Needed: the rear wall of a motor drive's air duct, which also guards the duct's outlet at the top.

- Datum: the plane of four screw seats, on the duct's centre line at its lower edge; x across, z up.
- Seats: M3 at x = ±80.5, z = 50 and 275; screw heads 2.4 mm high. The cabinet wall is 4 mm behind the seats.
- Side walls: inner faces at x = ±86.8; their rear edges stop 3.5 mm in front of the seats, and that slot should be covered between the screws.
- Cooling fins: out to x = ±82.5, and up to 1.5 mm from the seat plane.
- Outlet: 75.5 mm deep and 165.6 mm wide. The guard has room from z = 307.5 to 323.
- Lower edge: flat in front for a foam strip 124 x 4 mm. Corners beyond x = ±64.5 stay free below z = 12.
- About 80 m³/h passes; a 12 mm test finger must not.
- 20,000 a year.

Only 4 mm lie between the seats and the cabinet wall, and the screw heads take 2.4 mm of it. So the plate is 0.8 mm galvanised steel, which leaves 0.8 mm free; a 2 mm sheet would foul. At this quantity it is stamped, and one piece serves as wall, side seals and guard.

The side walls end 3.5 mm short of the plate. Two skirts, bent forward 10 mm, overlap them by 6.5 mm and turn that slot into a narrow path. They stand between the fins and the walls, and run 207 mm between the upper and lower screws. Reliefs of 2 mm free the ends of their bends.

The top is bent forward as the guard. Its 15 slots are 8 mm wide, which stops the 12 mm finger. At 63 mm long they open about 15 x 8 x 63 = 7,560 mm², so the air passes at about 3 m/s.

The plate widens to 170 mm at the screws. At the bottom it narrows to 127 mm, which clears the corners and still backs the foam.

The part in CadQuery (millimetres):

```python
"""Duct plate. Closes the back of the air duct; two skirts lap the side walls, and a slotted flange guards the outlet.
Here y = 0 is the cabinet wall, 4 behind the screw seats, and -y points to the front; the duct's lower edge lies at z = 27"""

import cadquery as cq

FAR = 500
SIDES = (-1, 1)
CLEAR = {3: 3.4, 4: 4.5, 5: 5.5}
BOTTOM = 27
FRONT = -165
DECK_Y = (-79.5, -83)
RECESS_INSIDE = 82.8
RECESS_Z = ((37, 71), (320.5, 351))
DUCT_SCREW_AT = [(s * 80.5, z) for s in SIDES for z in (77, 302)]
DUCT_PLATE_Y, DUCT_PLATE_THICK, DUCT_PLATE_BEND, DUCT_PLATE_Z = -4, 0.8, 1, (BOTTOM, 338)
DUCT_PLATE_HALF, DUCT_PLATE_NECK, DUCT_PLATE_WINGS = 85, RECESS_INSIDE - 1, (RECESS_Z[0][1] - 2, RECESS_Z[1][0] + 2)
DUCT_PLATE_TONGUE = (63.5, 40)              # the narrow lower end: its half width, and the z where it ends
SKIRT_Z, SKIRT_END, SKIRT_RELIEF = (86, 293), -14, 2
GUARD_SLOT, GUARD_SLOT_X, GUARD_SLOT_Y, GUARD_SLOT_R = 8, [k * 10.5 for k in range(-7, 8)], (-9.5, -72.5), 2


def grown(span, by):
    return min(span) - by, max(span) + by


def mid(span):
    return sum(span) / 2


def extent(span):
    return max(span) - min(span)


def block(x, y, z):
    """A box over three spans."""
    return cq.Workplane("XY").box(extent(x), extent(y), extent(z)).translate((mid(x), mid(y), mid(z)))


t = DUCT_PLATE_THICK
back = DUCT_PLATE_Y + t
width = (-DUCT_PLATE_HALF, DUCT_PLATE_HALF)

# back sheet and flange
flange_end, flange_z = DECK_Y[0] + 3, DUCT_PLATE_Z[1]
bend = "|X and >Y and >Z"
plate = (
    block(width, (flange_end, back), (BOTTOM, flange_z + t / 2))
    .edges(bend).fillet(DUCT_PLATE_BEND + t)
    .cut(
        block(width, (flange_end, DUCT_PLATE_Y), (BOTTOM, flange_z - t / 2))
        .edges(bend).fillet(DUCT_PLATE_BEND)
    )
)

# side notches
notches = [
    (DUCT_PLATE_NECK, (0, DUCT_PLATE_WINGS[0])),
    (DUCT_PLATE_NECK, (DUCT_PLATE_WINGS[1], FAR)),
    (DUCT_PLATE_NECK, grown(SKIRT_Z, SKIRT_RELIEF)),
    (DUCT_PLATE_TONGUE[0], (0, DUCT_PLATE_TONGUE[1])),
]
for x, span in notches:
    notch = block((x, FAR), (FRONT, 0), span).edges("|Y").fillet(t)
    plate = plate.cut(notch).cut(notch.mirror("YZ"))

# skirts
skirts = (
    block(width, (SKIRT_END, back), SKIRT_Z)
    .edges("|Z and >Y").fillet(DUCT_PLATE_BEND + t)
    .cut(
        block((-DUCT_PLATE_HALF + t, DUCT_PLATE_HALF - t), (SKIRT_END, DUCT_PLATE_Y), SKIRT_Z)
        .edges("|Z and >Y").fillet(DUCT_PLATE_BEND)
    )
)
plate = plate.union(skirts)

# screw holes
screws = (
    cq.Workplane("XZ", origin=(0, back, 0))
    .pushPoints(DUCT_SCREW_AT)
    .circle(CLEAR[3] / 2)
    .extrude(t)
)
plate = plate.cut(screws)

# guard slots
slots = (
    cq.Workplane("XY", origin=(0, mid(GUARD_SLOT_Y), flange_z))
    .pushPoints([(x, 0) for x in GUARD_SLOT_X])
    .rect(GUARD_SLOT, extent(GUARD_SLOT_Y))
    .extrude(t, both=True)
    .edges("|Z").fillet(GUARD_SLOT_R)
)
plate = plate.cut(slots)

result = plate
```
